- Links a robot's squeegee bar to the pin on which it swings. Datum: the pin's axis, and the bar's flat top face.
- Swing pin: stands upright on this part with a 20 mm flange, held by an M6 screw from below.
- Bar: 500 mm wide, clamped from above by two M8 hand knobs, 113 mm behind the pin and 70 mm to each side. A 32 mm suction stub rises from it 118 mm behind the pin, and a hose is pushed over the stub.
- Two rubber buffers with M4 studs stand on top, 25 mm ahead of the pin and 27.7 mm to each side.
- Two support wheels on M5 screws, 60 mm behind the pin and 24 mm below the datum face, inner faces 47 mm from the middle. Their height must adjust by 3 mm up and down.
- 60 N on the blades, about 100 mm behind the pin.
- Dirty water with detergent; 200 needed a year.

Everything but the support wheels meets one plane, so this is a flat plate with two ears folded down for the wheels. The ears have upright slots with 6 mm of travel, which set how far the blades may lay over before the wheels bear.

Stainless 304 needs no coat, which the bar and knobs would soon rub through. At 4 mm thickness the blades' 60 N bend the plate at the pin's hole with 6,000 / 185 = 32 MPa, and the buffers' M4 threads still find enough metal.

The plate is 76 mm wide along the arm and opens to 172 mm at the rear for the knobs, whose holes are 9 mm. A 44 mm opening leaves 6 mm round the suction stub for the hose's end.

It is cut by laser, folded, drilled and tapped. Then it is tumbled, because the caretaker reaches in here to free the bar.

CAD program (build123d, mm):

```python
"""Squeegee carrier. x runs to the rear, with the pin's axis at x = 100; z = 0 is the bar's top face. The heights in BAR_Z and SUPPORT count from the floor."""

from math import atan2, cos, degrees, dist, radians, sin, tan
from build123d import *

CLEVIS_T = 4
BAR_Z = (22, 42)
STUB_X = 218
KNOB = (213, 70)
SWING_X = 100
BUFFER = (75, 27.7)
SUPPORT, SUPPORT_Y, SUPPORT_SLOT = (160, 18), 47, 6      # the support wheels bear once the blades have laid over by 2, and are set in slots
REAR = (1, 0, 0)
SIDES = (1, -1)                             # right, left


def polar(radius, angle, centre=(0, 0)):
    return centre[0] + radius * cos(radians(angle)), centre[1] + radius * sin(radians(angle))


def strip(start, heading, moves, t):
    """The section of a bent strip. Its middle line runs straight (a length) or turns left (angle, radius)."""
    sides, p = ([], []), Vector(*start)
    across = lambda h: Vector(*polar(t / 2, h + 90))
    for move in moves:
        if isinstance(move, tuple):
            angle, r = move
            centre = p + Vector(*polar(r, heading + (90 if angle > 0 else -90)))
            stops = [(centre + (p - centre).rotate(Axis.Z, angle * f), heading + angle * f) for f in (0, 0.5, 1)]
        else:
            stops = [(p, heading), (p + Vector(*polar(move, heading)), heading)]
        for edges, s in zip(sides, SIDES):
            points = [q + across(h) * s for q, h in stops]
            edges.append(Edge.make_three_point_arc(*points) if len(points) == 3 else Edge.make_line(*points))
        p, heading = stops[-1]
    first = Vector(*start)
    ends = [Edge.make_line(sides[0][0] @ 0, first * 2 - sides[0][0] @ 0), Edge.make_line(p + across(heading), p - across(heading))]
    face = Face(Wire([*sides[0], *sides[1], *ends]))
    return face if face.normal_at().Z > 0 else -face


def folded(points, t, r):
    """The section of a sheet that is folded, with the inside radius r, at each point of its middle line."""
    ways = [degrees(atan2(b[1] - a[1], b[0] - a[0])) for a, b in zip(points, points[1:])]
    turns = [(b - a + 180) % 360 - 180 for a, b in zip(ways, ways[1:])]
    setback = [0, *[(r + t / 2) * tan(radians(abs(a) / 2)) for a in turns], 0]
    moves = []
    for k, (a, b) in enumerate(zip(points, points[1:])):
        moves += [dist(a, b) - setback[k] - setback[k + 1], *[(turn, r + t / 2) for turn in turns[k:k + 1]]]
    return strip(points[0], ways[0], moves, t)


def along_x(section, x):
    """Extrudes a section (y, z) from x[0] to x[1]."""
    extrude(Plane.YZ.offset(x[0]) * section, amount=x[1] - x[0], dir=REAR)


def sheet_holes(points, d):
    with Locations(*points):
        Circle(d / 2, mode=Mode.SUBTRACT)


def mirrored(points):
    return [(x, s * y) for s in SIDES for x, y in points]


t, (x, z) = CLEVIS_T, (SUPPORT[0], SUPPORT[1] - BAR_Z[1])
with BuildPart() as part:
    with BuildSketch() as plan:
        Polygon((64, -38), (182, -38), (200, -86), (228, -86), (228, 86), (200, 86), (182, 38), (64, 38), align=None)
        fillet(plan.vertices(), 8)
        sheet_holes([(STUB_X, 0)], 44)
        sheet_holes(mirrored([KNOB]), 9)
        sheet_holes([(SWING_X, 0)], 6.6)
        sheet_holes(mirrored([BUFFER]), 4)
    extrude(amount=t)
    for s in SIDES:  # ears for the support wheels
        along_x(folded([(s * 30, t / 2), (s * (SUPPORT_Y - t / 2), t / 2), (s * (SUPPORT_Y - t / 2), z - 10)], t, 5), (x - 14, x + 14))
    with BuildSketch(Plane.XZ):
        with Locations((x, z)):
            SlotCenterToCenter(SUPPORT_SLOT, 5.5, rotation=90)
    extrude(amount=SUPPORT_Y + 1, both=True, mode=Mode.SUBTRACT)

result = part.part
```
